Your part holds a robot wrist's motor on the side of the wrist frame, and stops the wrist at both ends of its travel. Take the wrist axis as datum, x toward the hand, y up.

The frame's side has M3 threads at (-45, 1) and (-25, 1), and reaches from y = -8 to y = 8. A toothed sector of radius 23.2 turns on the axis, its near face 3.5 mm out from the frame's side. To line up its pinion, the motor's face must lie 3.3 mm inward of that side, with its shaft at (-22.6, -20.3). The motor has a Ø13 pilot and two M3 ears, 16.5 mm either way from the shaft on a line falling 12° toward the hand. A Ø12.5 clutch hub is fitted to its shaft first; it goes in through the plate from the inner side and turns there.

A Ø4 pin in the sector, 14 mm from the axis, reaches to 0.3 mm from the frame. It may travel from 165° to 255°. A Ø10 collar surrounds the axle. The wrist delivers up to 1.5 N m. Ten a year.

Only 3.5 mm lies between frame and sector, so the plate is 3 mm thick and the sector passes 0.5 mm away. The motor's face has to be deeper, so a boss of another 3.3 mm stands on the inner side, round pilot and ears. It passes 0.9 mm below the frame.

It is milled from 6061 aluminium with the boss upward, then turned over for the countersinks. The pilot's seat puts the motor 30.4 mm from the wrist axis, the gears' centre distance. It is bored right through at Ø13, so the clutch hub turns in it with 0.25 mm all round. All four M3 screws are countersunk from outside: two of them lie partly under the sector's teeth, where a raised head would foul.

The stop is a curved slot, 4.4 mm wide, whose ends meet the pin at 165° and 255°. At 1.5 N m the pin presses with 1.5 / 0.014 = 107 N on 4 x 2.7 mm, only 10 MPa.

Near the axle the edge is cut back to about 8 mm from the centre, so it clears the collar by 3 mm.

CAD program (FreeCAD, mm):

```python
"""Gear plate. Carries the wrist motor, and stops the wrist at the ends of its slot; it is drawn flat, as seen along the axle from the frame: z = 0 is its outer face, and the boss rises toward +z, inward."""

import math
import FreeCAD as App
import Part
from FreeCAD import Vector

WRIST_RANGE = (-45, 45)
CLEAR = {2.5: 2.9, 3: 3.4, 4: 4.5, 5: 5.5, 6: 6.6, 8: 9}
SUNK_HEAD = 2.24
LEAD_IN = 0.3
SPUR_MODULE = 0.8
PILOT_D = 13
PINION_TEETH = 20
SLIP_COLLAR = 4.4
SLIP_WASHER = 0.8
SLIP_START = 1.6
FRAME_W = 37
WRIST_TEETH = 56
WRIST_MOTOR_ANGLE = 222
WRIST_EAR = 16.5
WRIST_EAR_ANGLE = -12
GEAR_PLATE_T, GEAR_PLATE_SCREWS, WRIST_GEAR_Y = 3, (-45, -25), 22
WRIST_MOTOR_Y = WRIST_GEAR_Y - SLIP_WASHER - SLIP_COLLAR - SLIP_START
WRIST_STOP_R, WRIST_STOP_ANGLE, WRIST_STOP_D = 14, 210, 4  # with the wrist straight


def polar(r, angle):
    return Vector(r * math.cos(math.radians(angle)), r * math.sin(math.radians(angle)), 0)


def centres(teeth, mate):
    return SPUR_MODULE * (teeth + mate) / 2


WRIST_MOTOR_AT = polar(centres(WRIST_TEETH, PINION_TEETH), WRIST_MOTOR_ANGLE)
WRIST_EARS = [WRIST_MOTOR_AT + polar(s * WRIST_EAR, WRIST_EAR_ANGLE) for s in (1, -1)]
Z = Vector(0, 0, 1)


def clearance(at, m, depth):
    """A screw's through hole, countersunk at its foot."""
    r, sink = CLEAR[m] / 2, SUNK_HEAD * m / 2
    return Part.makeCylinder(r, depth, at).fuse(Part.makeCone(sink, r, sink - r, at))


def seat(at, d, depth):
    """A bored seat with a lead-in at its top."""
    lead_in = Part.makeCone(d / 2, d / 2 + LEAD_IN, LEAD_IN, at + Z * (depth - LEAD_IN))
    return Part.makeCylinder(d / 2, depth, at).fuse(lead_in)


def arc_slot(r, half, a0, a1):
    """A round-ended slot along a circle of radius r."""
    middle = (a0 + a1) / 2
    inner, outer = r - half, r + half
    return Part.Face(Part.Wire([
        Part.Arc(polar(outer, a0), polar(outer, middle), polar(outer, a1)).toShape(),
        Part.Arc(polar(outer, a1), polar(r, a1) + polar(half, a1 + 90), polar(inner, a1)).toShape(),
        Part.Arc(polar(inner, a1), polar(inner, middle), polar(inner, a0)).toShape(),
        Part.Arc(polar(inner, a0), polar(r, a0) + polar(half, a0 - 90), polar(outer, a0)).toShape(),
    ]))


def stop_slot(r, pin, stops):
    """The slot whose ends a stop pin meets at two angles."""
    short = math.degrees(0.2 / r)
    return arc_slot(r, pin / 2 + 0.2, min(stops) + short, max(stops) - short)


def outline(*corners):
    """A face from corners (x, y) or (x, y, radius), which run counter-clockwise."""
    points = [Vector(c[0], c[1], 0) for c in corners]
    bends = []
    for i, c in enumerate(corners):
        p = points[i]
        if len(c) == 2:
            bends.append((p, p, p))
            continue
        r = c[2]
        u = (points[i - 1] - p).normalize()
        v = (points[(i + 1) % len(points)] - p).normalize()
        half = u.getAngle(v) / 2
        reach = r / math.tan(half)
        middle = p + (u + v).normalize() * (r / math.sin(half) - r)
        bends.append((p + u * reach, middle, p + v * reach))
    edges = []
    for i, (start, middle, end) in enumerate(bends):
        edges.append(Part.LineSegment(bends[i - 1][2], start).toShape())
        if len(corners[i]) == 3:
            edges.append(Part.Arc(start, middle, end).toShape())
    return Part.Face(Part.Wire(edges))


def oblong(x0, x1, y0, y1, r):
    return outline((x0, y0, r), (x1, y0, r), (x1, y1, r), (x0, y1, r))


plan = outline((-54, 8), (-52, -14, 20), (-38, -33, 20), (-12, -35, 12), (1.5, -22, 5), (1.5, -9, 3), (-8, -7, 2.1), (-8, 8))
boss = oblong(-WRIST_EAR - 3.5, WRIST_EAR + 3.5, -8, 8, 3)
boss.Placement = App.Placement(WRIST_MOTOR_AT + Z * GEAR_PLATE_T, App.Rotation(Z, WRIST_EAR_ANGLE))
thick = FRAME_W / 2 + GEAR_PLATE_T - WRIST_MOTOR_Y

plate = plan.extrude(Z * GEAR_PLATE_T)
plate = plate.fuse(boss.extrude(Z * (thick - GEAR_PLATE_T)).common(plan.extrude(Z * thick))).removeSplitter()
plate = plate.cut(stop_slot(WRIST_STOP_R, WRIST_STOP_D, [WRIST_STOP_ANGLE - a for a in WRIST_RANGE]).extrude(Z * thick))
plate = plate.cut(seat(WRIST_MOTOR_AT, PILOT_D, thick))
for p, depth in [(Vector(x, 1, 0), GEAR_PLATE_T) for x in GEAR_PLATE_SCREWS] + [(p, thick) for p in WRIST_EARS]:
    plate = plate.cut(clearance(p, 3, depth))

result = plate.removeSplitter()
Part.show(result)
```
